When our drone hangs under its parachute, one leg of the bridle holds up its rear. We need the eye on the fuselage's back that this leg is tied to.

- The bridle is a 3 mm cord. It pulls with up to 560 N, upward and 28° forward.
- Below the skin lies a plywood anchor block, 6 mm thick. Its underside is 21 mm below the skin's outer face. It has two 4.2 mm holes, 24 mm apart fore and aft, one on each side of a former.
- Packers 9 mm thick lie on the block and support whatever passes through them.
- The skin has matching holes. The eye goes in from above, after the right-hand shell is on, and is secured from below, where a hand can reach.
- It stands in rain and sun.

One per aircraft.

Two holes 24 mm apart and a cord to hold call for a U-bolt. I bend it from 4 mm stainless 304 wire, which needs no coating outdoors and gives the cord a smooth, round bearing.

The bow is a half circle of 12 mm radius and begins about 1 mm above the skin. That leaves 20 mm of clear width for a 3 mm cord. The legs run 28 mm straight down through packers and block, with 10 mm of M4 thread at each end for a lock nut.

Upward the pull is 494 N, forward 263 N. The forward part acts about 19 mm above the packers, which adds 208 N to the rear leg's 247 N. On the thread's 8.8 mm² that is 52 MPa. Bending where the rear leg leaves the packers is the harder case. The forward part gives about 131 N x 19 / 2 on 6.3 mm³, or 200 MPa. The upward part draws the legs together and adds about 494 N x 12 / 8 on the same section, or 120 MPa, and the leg's tension another 36 MPa. That makes about 355 MPa. So the wire has to be drawn, not annealed, with a proof stress of at least 500 MPa.

The part in CadQuery (millimetres):

```python
"""Riser eye. x runs fore and aft; z = 0 is where the bow begins, about 1 mm above the skin."""

import cadquery as cq

ANCHOR_LEGS = 24
ANCHOR_LEG = 28
ANCHOR_WIRE = 4
wire = ANCHOR_WIRE
width = ANCHOR_LEGS
leg = ANCHOR_LEG

path = (
    cq.Workplane("XZ")
    .moveTo(-width / 2, -leg)
    .lineTo(-width / 2, 0)
    .threePointArc((0, width / 2), (width / 2, 0))
    .lineTo(width / 2, -leg)
)

staple = (
    cq.Workplane("XY", origin=(-width / 2, 0, -leg))
    .circle(wire / 2)
    .sweep(path)
)

result = staple
```
